Inside a drone's hub, a flight controller and a receiver need a shelf above the circuit boards.

- Carry one foam pad, 60 mm in x by 96 mm in y, centred, with 117 g of modules on it.
- Mount on four 6 mm spacers at x and y ±39.6 mm from the centre. M3 screws with 5.5 mm heads come from above and clamp the whole stack.
- The board 12 mm below has plugs along both y edges. Their latches rise up to 10.8 mm and end 60 mm from the centre; a finger must reach them from above.
- Do not short the board if something works loose. No liquid enters the bay, but it can be damp, and it vibrates.
- 150 are needed a year.

An insulating sheet suits a shelf that hangs 12 mm over live boards, so I choose phenolic laminate, 2 mm thick. The modules weigh little more than 1 N. Routing gives the outline and the four 3.4 mm holes in one flat piece.

The deck is 104 mm square. In y that carries the 96 mm pad with 4 mm over at each end, while the last 8 mm of every plug latch stays uncovered for a finger. The latches pass under the deck with at least 1.2 mm to spare. The screw heads begin 36.9 mm from the centre line and the pad ends at 30 mm, so the stack can be tightened with the pad in place. Corners are rounded to 10 mm.

The part in FreeCAD (millimetres):

```python
"""Deck. Carries flight controller and receiver above the boards"""

import math
import FreeCAD as App
import Part
from FreeCAD import Vector

CLEAR = {3: 3.4, 4: 4.5, 5: 5.5, 6: 6.6}


def polar(r, angle):
    return r * math.cos(math.radians(angle)), r * math.sin(math.radians(angle))


def ring(r, count, first=0):
    return [polar(r, first + 360 * k / count) for k in range(count)]


LID_T = 2
STACK = ring(56, 4, 45)
DECK_SIDE = 104


def drill(shape, d, points, top, depth):
    """Holes that go down from the height top."""
    holes = [Part.makeCylinder(d / 2, depth, Vector(x, y, top - depth)) for x, y in points]
    return shape.cut(Part.makeCompound(holes))


deck = Part.makeBox(DECK_SIDE, DECK_SIDE, LID_T, Vector(-DECK_SIDE / 2, -DECK_SIDE / 2, 0))
corners = [e for e in deck.Edges if abs(e.CenterOfMass.z - LID_T / 2) < 1e-6]
deck = deck.makeFillet(10, corners)

result = drill(deck, CLEAR[3], STACK, LID_T, LID_T)
Part.show(result)
```
